- Carries one edge of a rubber track belt beside a toothed wheel; one drum on each face of the wheel. The teeth pull the belt, the drum only supports it.
- Datum: the wheel's mid-plane and axis. The wheel's faces are at 10 mm, with six M8 through screws on a 124 circle that clamp both drums.
- The belt's inner face runs at radius 97.5 and the belt reaches 55 from the mid-plane.
- Guide lugs under the belt lie 17.8 to 28.8 from the mid-plane and stand 8 inward.
- A hub flange of 82 diameter sits on the wheel, 10 to 18 from the mid-plane.
- A flat cover, 180 × 3, closes the outboard drum, on six M3 screws on a 171 circle. A fixed housing, 66 in diameter, reaches into the inboard drum, to 13 from the mid-plane.
- Radial load 1.65 kN, turning at 95 rpm.
- Mud, water, grit.
- 40 a year.

A round, hollow part with a modest load suits turning, and 6061-T6 keeps it light.

The running surface is 195 in diameter, from 29 to 53 mm off the mid-plane. Inside that it steps down to 175. The lugs reach in to radius 89.5, so they pass 2 mm above the step.

An 8 mm web bears on the toothed wheel and takes the six M8 screws in 9 mm holes. Its 90 mm bore clears the hub's flange by 4 mm all round and the fixed housing by 12, so one shape serves both sides.

The inside is bored to 163. That leaves 16 mm of rim under the belt, enough for the M3 threads of the cover on their 171 circle. A recess of 181 × 3 takes the cover flush, so nothing sticks out to catch rubble.

The part in build123d (millimetres):

```python
"""Sprocket drum."""

from math import atan2, cos, degrees, dist, radians, sin, tan
from build123d import *

def polar(radius, angle, centre=(0, 0)):
    return centre[0] + radius * cos(radians(angle)), centre[1] + radius * sin(radians(angle))


def ring(diameter, count, start=0, centre=(0, 0)):
    return [polar(diameter / 2, start + 360 * k / count, centre) for k in range(count)]


def heading(start, end):
    return degrees(atan2(end[1] - start[1], end[0] - start[0]))


PITCH = {3: 0.5, 4: 0.7, 5: 0.8, 6: 1, 8: 1.25, 10: 1.5, 12: 1}  # M12 is the fine thread
CLEAR = {3: 3.4, 4: 4.5, 5: 5.5, 6: 6.6, 8: 9, 10: 11, 12: 12.5}
LEAD_IN = 0.5
DRUM_R = 97.5
WHEEL_IN = 29
WHEEL_OUT = 53
DRUM_SCREWS = ring(124, 6)
TOOTH_HALF = 10
DRUM_COVER_SCREWS = ring(171, 6)
CUT = Mode.SUBTRACT
HANGING = (Align.CENTER, Align.CENTER, Align.MAX)


def closed(arcs):
    """A sketch through arcs (start, middle, end), joined by straight lines."""
    with BuildSketch(mode=Mode.PRIVATE) as sketch:
        with BuildLine():
            for (start, middle, end), following in zip(arcs, arcs[1:] + arcs[:1]):
                if dist(start, end) > 1e-6:
                    ThreePointArc(start, middle, end)
                if dist(end, following[0]) > 1e-6:
                    Line(end, following[0])
        make_face()
    return sketch.sketch


def outline(*corners):
    """A sketch through corners (x, y) or (x, y, radius)."""
    points, arcs = [Vector(*c[:2]) for c in corners], []
    for k, here in enumerate(points):
        radius = corners[k][2] if len(corners[k]) > 2 else 0
        back, on = (points[k - 1] - here).normalized(), (points[(k + 1) % len(points)] - here).normalized()
        arc = [here] * 3
        if radius:
            half = radians(back.get_angle(on)) / 2
            arc = [here + back * (radius / tan(half)), here + (back + on).normalized() * (radius / sin(half) - radius), here + on * (radius / tan(half))]
        arcs.append([(p.X, p.Y) for p in arc])
    return closed(arcs)


def spun(*profile, mode=Mode.ADD):
    """Revolves corners (radius, z) about z."""
    revolve(Plane.XZ * outline(*profile), Axis.Z, mode=mode)


def turned(start, *steps, bores=((0, None),)):
    """A turned body from z = start: steps and bores are (diameter, up to z). Free corners get a lead-in."""
    end, corners = steps[-1][1], []
    for run, order in ((steps, 1), (bores, -1)):
        levels = [start, *[z for _, z in run[:-1]], end]
        corners += [(d / 2, z) for (d, _), a, b in zip(run, levels, levels[1:]) for z in (a, b)][::order]
    profile = []
    for k, here in enumerate(corners):
        before, after = corners[k - 1], corners[(k + 1) % len(corners)]
        convex = (heading(here, after) - heading(before, here)) % 360 < 180
        groove = min(dist(corners[k - 2], before), dist(after, corners[(k + 2) % len(corners)])) < 2 and start < here[1] < end
        if convex and here[0] and not groove and min(dist(before, here), dist(here, after)) >= 1.5:
            profile += [polar(LEAD_IN, heading(here, before), here), polar(LEAD_IN, heading(here, after), here)]
        else:
            profile.append(here)
    spun(*profile)


def face(way, at, points=((0, 0),), about=(0, 0)):
    """Places on a face that looks along "+x", "-y" and so on; the points name the two other axes in their order."""
    axis, normal = "xyz".index(way[1]), [0, 0, 0]
    normal[axis] = 1 if way[0] == "+" else -1
    moved = [(a + about[0], b + about[1]) for a, b in points]
    return [Plane((*p[:axis], at, *p[axis:]), x_dir=(0, 1, 0) if axis == 0 else (1, 0, 0), z_dir=normal).location for p in moved]


def drilled(places, diameter, depth):
    with Locations(*places):
        Cylinder(diameter / 2, depth, align=HANGING, mode=CUT)


def tapped(places, size, depth):
    """A blind thread, drilled two pitches deeper."""
    drilled(places, size, depth)
    drilled(places, size - PITCH[size], depth + 2 * PITCH[size])


with BuildPart() as drum:
    turned(TOOTH_HALF, (2 * (DRUM_R - 10), WHEEL_IN), (2 * DRUM_R, WHEEL_OUT), bores=[(90, TOOTH_HALF + 8), (163, WHEEL_OUT - 3), (181, None)])
    drilled(face("+z", TOOTH_HALF + 8, DRUM_SCREWS), CLEAR[8], 8)
    tapped(face("+z", WHEEL_OUT - 3, DRUM_COVER_SCREWS), 3, 9)

result = drum.part
```
